A coupling is needed for both ends of a 24 mm steel tube that drives a robot's wrist with up to 43 N m. It takes a splined shaft of module 0.8 with 22 involute teeth of 20° pressure angle, engaged over at least 20 mm; its tip reaches 28 mm in. At the motor end the shaft slides in blind, its pointed end of 13 mm diameter up to 6 mm off centre. At the wrist end the shaft is pressed in, and the coupling's face runs against a thrust washer of 30 mm outside diameter. The tube is of mild steel. The yearly number is 1,800.

One shape serves both ends, turned from 42CrMo4 hollow bar and broached straight through. The internal spline has a 16.2 mm bore. Under 43 N m its 22 flanks carry 4.9 kN, or about 8 MPa over 20 mm of engagement.

The mouth is a cone that opens to 26 mm. The shaft's 13 mm point therefore still enters when it stands 6 mm aside. The 29 mm outside keeps the rim of the mouth on the thrust washer and leaves 4.9 mm of steel over the spline.

At the other end a socket of 24.1 mm, 8 mm deep, centres the tube for welding. This steel hardens beside a weld, so the sleeve is preheated. The total length is 38 mm.

The model, in build123d:

```python
"""Spline sleeve. One is welded to each end of a drive tube. Its coned mouth finds the gearhead's pointed shaft from 6 aside."""

import math
from build123d import *

HERE = Location()
LEAD_IN = 0.5
TIGHT = 0.015  # on the radius of a pressed shaft


def up(z):
    return Pos(0, 0, z)


def polar(r, angle, x=0, y=0):
    return x + r * math.cos(math.radians(angle)), y + r * math.sin(math.radians(angle))


def broken(profile, size=LEAD_IN):
    """A turned profile with every square outside corner chamfered."""
    area = sum(a[0] * b[1] - b[0] * a[1] for a, b in zip(profile, [*profile[1:], profile[0]]))
    out = []
    for before, corner, after in zip([profile[-1], *profile], profile, [*profile[1:], profile[0]]):
        a, b = Vector(*corner) - Vector(*before), Vector(*after) - Vector(*corner)
        if corner[0] and a.cross(b).Z * area > 0 and abs(a.dot(b)) < 1e-6 and min(a.length, b.length) > 2.5 * size:
            out += [tuple(Vector(*corner) + v.normalized() * size)[:2] for v in (-a, b)]
        else:
            out.append(corner)
    return out


def turned(profile, at=HERE, mode=Mode.ADD):
    """Revolves a profile of (radius, z)."""
    revolve(at * Face(Wire.make_polygon([(r, 0, z) for r, z in profile])), Axis(at), mode=mode)


def prism(sketch, z0, z1, at=HERE, mode=Mode.ADD):
    extrude(at * up(z0) * sketch, z1 - z0, dir=Axis(at).direction, mode=mode)


PRESSURE_ANGLE = 20
BACKLASH = 0.08


def spur(module, teeth, backlash=BACKLASH, addendum=1):
    """An involute gear's outline, with a tooth on +x."""
    pitch, alpha = module * teeth / 2, math.radians(PRESSURE_ANGLE)
    base, root, tip = pitch * math.cos(alpha), pitch - 1.25 * module, pitch + addendum * module

    def half(r):
        roll = math.acos(min(base / r, 1))
        return math.degrees((math.pi * module / 2 - backlash) / (2 * pitch) + math.tan(alpha) - alpha - math.tan(roll) + roll)
    radii = (max(root, base), pitch, tip)
    edges = []
    for k in range(teeth):
        middle = 360 * k / teeth
        for side in (-1, 1):
            edges.append(Edge.make_three_point_arc(*[polar(r, middle + side * half(r)) for r in radii]))
            if base > root:
                edges.append(Edge.make_line(*[polar(r, middle + side * half(r)) for r in (root, base)]))
        edges.append(Edge.make_three_point_arc(*[polar(tip, middle + side * half(tip)) for side in (-1, 0, 1)]))
        edges.append(Edge.make_three_point_arc(*[polar(root, middle + a) for a in (half(root), 180 / teeth, 360 / teeth - half(root))]))
    return Face(Wire(edges))


SPLINE, SPLINE_LONG = (0.8, 22), 28  # module and teeth at both ends of a drive tube
TUBE_R = 12
COUPLING_R = 14.5
COUPLING_LONG = SPLINE_LONG + 2
SPLINE_SLEEVE = broken([(13, 0), (COUPLING_R, 0), (COUPLING_R, COUPLING_LONG + 8), (TUBE_R + 0.05, COUPLING_LONG + 8), (TUBE_R + 0.05, COUPLING_LONG), (8.1, COUPLING_LONG), (8.1, 5)], 0.3)


def sleeve_spline():
    return spur(*SPLINE, 0, 1 - TIGHT / SPLINE[0])


with BuildPart() as sleeve:
    turned(SPLINE_SLEEVE)
    prism(sleeve_spline(), 0, COUPLING_LONG + 1, mode=Mode.SUBTRACT)

result = sleeve.part
```
